This wall closes the right side of a switchgear cabinet and ties its floor, roof and rear wall together. Depths count from the cover's face, heights from the ground. The floor (60 to 63 mm high) and the roof butt against its inner face. The roof's top runs level at 633 mm to depth 78, slopes down to 492 at depth 167, then runs level. The rear wall's front face lies at depth 195; below height 200 an 8 mm beam starts at 192 and passes outward. The 2 mm front cover, bent back at its top with a 2 mm inside radius, is held by three M6 screws, 13 mm in from the cabinet's side, at heights 112, 356 and 500. Two M10 bolts enter the beam from the front, 9 mm in from the side at heights 86 and 176, under washers up to 25 mm wide. A channel 25 mm deep is welded to the plate's outer face, from depth 135 to 200 and height 72 to 490. Indoor use; 600 a year.

One laser-cut blank of 3 mm S235 with a single bend does this job; at 600 a year a press tool would not pay. It is welded into the cabinet and zinc plated with it.

The bend makes a 28 mm front lip for the cover. Its three 8.7 mm holes take M6 clinch nuts, because 3 mm of sheet holds too little thread. At 13 mm from the side, the 11 mm nut bodies stay 1.5 mm clear of the bend. The holes' edges lie only 2.65 mm from it, over the bending die's opening, and would be pulled oval. So the laser cuts them small, and they are drilled to 8.7 mm after bending. The lip's top 3 mm is cut away, where it would meet the cover's bend.

The rear top corner follows the roof's slope, so the two edges lie flush for welding. A washer 25 mm wide, centred 9 mm from the side, would run into the sheet. So a window opens to the rear edge, from 73 to 205 mm high. It starts at depth 141, so that the channel covers it from outside, and the bolts can still be drawn out forward. Below it, a 3 mm notch clears the beam.

CAD program (build123d, mm):

```python
"""Side plate right. x = 0 is the outer face."""

from math import atan2, cos, degrees, radians, sin, tan
from build123d import *

O = Vector(0, 0)


def polar(radius, angle, about=O):
    return about + Vector(radius * cos(radians(angle)), radius * sin(radians(angle)))


def heading(a, b):
    return degrees(atan2(b.Y - a.Y, b.X - a.X))


def layer(start, thickness):
    return start, start + thickness


def thick(span):
    return span[1] - span[0]


def mid(span):
    return (span[0] + span[1]) / 2


CLINCH_NUT = {4: (5.4, 7.9, 2), 6: (8.7, 11, 4)}
COVER_Z = (55, 635)
COVER_T = 2
COVER_SCREWS = [Vector(x, z) for x in (-341, 341) for z in (112, 356, 500)]
SHEET_T = 3
SIDE_X, SIDE_LIP = 354, 28
FLOOR_Z = layer(60, SHEET_T)
ROOF_Z, SHOULDER_Z, SLOPE_Y = COVER_Z[1] - COVER_T, 492, (78, 167)
WALL_Y = layer(195, 5)
FLOOR_Y = (8, WALL_Y[1])
BEAM_Y, BEAM_Z = (WALL_Y[1] - 8, WALL_Y[1]), (FLOOR_Z[1], 200)
CHANNEL_Y = (135, 200)
SIDE_WINDOW_Z = (73, 205)  # room for the beam's M10 bolts and their washers
DOWN = (Align.CENTER, Align.CENTER, Align.MAX)


def outline(points, mode=Mode.ADD):
    """A polygon through the points, either way round."""
    points = [Vector(*p) for p in points]
    area = sum(a.X * b.Y - a.Y * b.X for a, b in zip(points, points[1:] + points[:1]))
    Polygon(*(points if area > 0 else points[::-1]), align=None, mode=mode)


def patch(x, y, radius=0, mode=Mode.ADD):
    """A rectangle over two spans."""
    with Locations((mid(x), mid(y))):
        if radius:
            RectangleRounded(abs(thick(x)), abs(thick(y)), radius, mode=mode)
        else:
            Rectangle(abs(thick(x)), abs(thick(y)), mode=mode)


def folded(plane, points, thickness, radius):
    """Section of a sheet bent along a middle line through the points, with that inside radius."""
    points, sides = [Vector(*p) for p in points], []
    for off in (-thickness / 2, thickness / 2):
        first = last = polar(off, heading(points[0], points[1]) + 90, points[0])
        edges = []
        for a, b, c in zip(points, points[1:], points[2:]):
            way = heading(a, b)
            turn = (heading(b, c) - way + 180) % 360 - 180
            hand, middle = (1 if turn > 0 else -1), radius + thickness / 2
            centre = polar(hand * middle, way + 90, polar(-middle * tan(radians(abs(turn) / 2)), way, b))
            arc = [polar(middle - hand * off, way - hand * 90 + turn * k / 2, centre) for k in range(3)]
            if (arc[0] - last).length > 1e-6:
                edges.append(Edge.make_line(last, arc[0]))
            edges.append(Edge.make_three_point_arc(*arc))
            last = arc[2]
        end = polar(off, heading(points[-2], points[-1]) + 90, points[-1])
        sides.append((first, end, edges + [Edge.make_line(last, end)]))
    (first_a, end_a, side_a), (first_b, end_b, side_b) = sides
    with BuildSketch(plane) as section:
        add(Face(Wire([*side_a, Edge.make_line(end_a, end_b), *side_b[::-1], Edge.make_line(first_b, first_a)])))
    return section.sketch


def drill(plane, places, diameter, depth=None, point=False):
    """Holes into a plane against its normal: through both ways, or to a depth, flat or with the drill's point."""
    with Locations(*[plane.location * Pos(Vector(*p)) for p in places]):
        if depth is None:
            Cylinder(diameter / 2, 2000, mode=Mode.SUBTRACT)
        else:
            Cylinder(diameter / 2, depth, align=DOWN, mode=Mode.SUBTRACT)
            if point:
                with Locations((0, 0, -depth)):
                    Cone(0, diameter / 2, 0.3 * diameter, align=DOWN, mode=Mode.SUBTRACT)


def top(z):
    return Plane.XY.offset(z)


t = SHEET_T
with BuildPart() as piece:
    extrude(folded(top(FLOOR_Z[0]), [(-SIDE_LIP, COVER_T + t / 2), (-t / 2, COVER_T + t / 2), (-t / 2, WALL_Y[0])], t, t), ROOF_Z - FLOOR_Z[0])
    with BuildSketch(Plane.YZ):
        outline([(SLOPE_Y[0], ROOF_Z), (SLOPE_Y[1], SHOULDER_Z), (WALL_Y[1], SHOULDER_Z), (WALL_Y[1], ROOF_Z)])
        patch((0, FLOOR_Y[0]), (ROOF_Z - t, ROOF_Z))  # clears the cover's bend
        patch((CHANNEL_Y[0] + 2 * t, WALL_Y[1]), SIDE_WINDOW_Z, t)
        patch(BEAM_Y, (FLOOR_Z[0], BEAM_Z[1]))
    extrude(amount=-SIDE_LIP, mode=Mode.SUBTRACT)
    drill(Plane.XZ, [p - Vector(SIDE_X, 0) for p in COVER_SCREWS if p.X > 0], CLINCH_NUT[6][0])

result = piece.part
```
